A servo that steers a helicopter's tail rotor hangs under the tail boom. Two of these parts hold it, one at each end.

- The boom is a thin tube, 25 mm outside, which must not be drilled. The position along it is set at assembly.
- The servo's ears lie 51.5 mm below the boom's axis. Each ear has two 4.4 mm holes, 10 mm apart across the boom; the two pairs are 49.5 mm apart along it.
- The servo's case, 40.4 mm long, rises 7.5 mm above the ears between the two parts.
- Control rods run 18 mm either side of the centre, 31.5 mm below the boom's axis.
- The servo's 3.2 N m stall torque puts 65 N sideways on each part.
- 80 a year, outdoors.

Because the boom can't be drilled, the part grips it: a ring of 25 mm bore and 31 mm outside, slit and closed by one M3 screw 19 mm below the axis. It is milled from 6061 plate.

The ring runs down into a 17 mm wide foot that ends on the servo's ear, with two M3 threads 10 mm apart. The 2.2 mm slit goes right through the foot, so the ring can close freely. The ear's 4.4 mm holes take up the small movement of the two halves.

Thickness is set by the servo. Its case leaves 4.5 mm from the hole's centre; at 6 mm thick the part uses 3 mm and clears it by 1.5 mm. The foot also stays well inside the rods.

The weakest section is at the pinch screw: 65 N × 32.5 mm over about 51 mm³ gives 41 MPa, when both halves share the load.

CAD program (build123d, mm):

```python
"""Servo clamp."""

import math
from build123d import *

X, Y, Z = Vector(1, 0, 0), Vector(0, 1, 0), Vector(0, 0, 1)
SIDES = (-1, 1)
PITCH = {2: 0.4, 2.5: 0.45, 3: 0.5, 4: 0.7, 5: 0.8, 6: 1}
CLEAR = {2: 2.2, 3: 3.4, 4: 4.5, 5: 5.5}
SERVO_EAR = 2.5
HORN_TOP = 17.5
BALL_STAND = 5
BOOM_Z = 364
BOOM_D = 25
CLAMP_D = 31
TAIL_ROD_Z = 332.5
TAIL_SERVO_Z = TAIL_ROD_Z - BALL_STAND - HORN_TOP
PINCH_Z = 19


def outline(corners, plane=Plane.XY, radius=0):
    """A face through corners (u, v) or (u, v, radius)."""
    points, runs = [Vector(*c[:2]) for c in corners], []
    for k, corner in enumerate(corners):
        p, r = points[k], corner[2] if len(corner) > 2 else radius
        a, b = (points[k - 1] - p).normalized(), (points[(k + 1) % len(points)] - p).normalized()
        half = math.radians(a.get_angle(b)) / 2
        runs.append([p + a * (r / math.tan(half)), p + (a + b).normalized() * (r / math.sin(half) - r), p + b * (r / math.tan(half))] if r else [p])
    edges = []
    for run, following in zip(runs, runs[1:] + runs[:1]):
        if len(run) == 3:
            edges.append(Edge.make_three_point_arc(*run))
        if (following[0] - run[-1]).length > 1e-6:
            edges.append(Edge.make_line(run[-1], following[0]))
    face = Face(Wire(edges))
    return plane * (face if face.normal_at().Z > 0 else -face)


def panel(u0, u1, v0, v1, radius=0, plane=Plane.XY):
    return outline([(u0, v0), (u1, v0), (u1, v1), (u0, v1)], plane, radius)


def pin(d, length, points, along=Z, mode=Mode.ADD):
    """Round bosses from each point on."""
    add([Solid.make_cylinder(d / 2, length, Plane(Vector(*p), z_dir=along)) for p in points], mode=mode)


def drill(d, depth, points, along=Z):
    pin(d, depth, points, along, Mode.SUBTRACT)


def tap(d, depth, points, along=Z):
    """Blind threads, with the core hole three pitches deeper."""
    drill(d, depth, points, along)
    drill(d - PITCH[d], depth + 3 * PITCH[d], points, along)


def clamp_outline(lugs, pinch):
    """A ring for the boom with lugs (u0, u1, v0, v1), slit upward (pinch 1) or downward (-1)."""
    with BuildSketch() as sketch:
        Circle(CLAMP_D / 2)
        for lug in lugs:
            add(panel(*lug, 1))
        roots = [v for v in sketch.vertices() if abs(math.hypot(v.X, v.Y) - CLAMP_D / 2) < 1e-4 and abs(v.Y) > 1]
        if roots:
            fillet(roots, 2.2)
        Circle(BOOM_D / 2, mode=Mode.SUBTRACT)
        add(panel(-1.1, 1.1, 0, 60 * pinch), mode=Mode.SUBTRACT)
    return sketch.sketch


def pinch_hole(point, half, along=X):
    """Clear on the head's side of the slit, M3 beyond it."""
    drill(CLEAR[3], half, [point], -along)
    drill(3, half, [point], along)


foot = TAIL_SERVO_Z + SERVO_EAR - BOOM_Z
with BuildPart() as clamp:
    extrude(clamp_outline([(-8.5, 8.5, foot, 0)], -1), 3, both=True)
    pinch_hole((0, -PINCH_Z), 8.5)
    tap(3, 7, [(5 * side, foot, 0) for side in SIDES], Y)

result = clamp.part
```
